A glass encoder disc, 16 mm outside, 9.3 mm bore and 0.6 thick, must turn true with a 6 mm shaft, its upper face 1.6 mm below a sensor. Heights start at the top of a bearing's inner ring, 8.2 mm in diameter: a fixed cap with an 11.5 mm opening reaches up to 1.5 mm, the sensor is at 5.5 mm, and the shaft's M6 × 0.5 thread runs from 3.0 to 7.4 mm for a nut 3 mm high and 9 mm wide, which clamps with about 250 N. The disc is fitted after the nut is tight, and is centred within 5 µm while the shaft turns. We build 600 a year.

Working down from the sensor at 5.5 mm, with 1.6 mm of gap and 0.6 of glass, the disc's seat must be 3.3 mm up. I turn the hub from 6061, with the seat, the 6.02 mm bore and the pilot in one chucking.

The foot is 8.2 mm across, so it presses on the bearing's inner ring alone and passes through the cap's opening. The flange above it, 14 mm wide and 1 mm thick, starts at 2.3 mm, 0.8 mm clear of the cap, and gives the glue a broad ring. A 9 mm pilot stands inside the disc's 9.3 mm bore. Its 0.15 mm all round is deliberate: the disc is moved until its track runs true, then glued, so errors in the hub's fit drop out. The top ends at 4.0 mm, 0.1 above the glass, and the nut never touches the disc.

The model, in CadQuery:

```python
"""Encoder hub."""

import cadquery as cq

LEAD = 0.3  # lead-in chamfers
NECK_D = 6
SLEEVE_D = 8.2
HUB_H = 4
HUB_D = 14
HUB_PILOT = 9
HUB_FLANGE = (2.3, 3.3)


def section(steps):
    """The half section of a round piece, from (diameter, z) corners."""
    corners = [(d / 2, z) for d, z in steps]
    return cq.Workplane("XZ").polyline(corners).close()


SLEEVE_BORE = NECK_D + 0.02
HUB_STEPS = [
    (SLEEVE_D, 0),
    (SLEEVE_D, HUB_FLANGE[0]),
    (HUB_D, HUB_FLANGE[0]),
    (HUB_D, HUB_FLANGE[1]),
    (HUB_PILOT, HUB_FLANGE[1]),
    (HUB_PILOT, HUB_H - LEAD),
    (HUB_PILOT - 2 * LEAD, HUB_H),
]

hub = section([(SLEEVE_BORE, 0), *HUB_STEPS, (SLEEVE_BORE, HUB_H)]).revolve(
    360, (0, 0, 0), (0, 1, 0)
)

result = hub
```
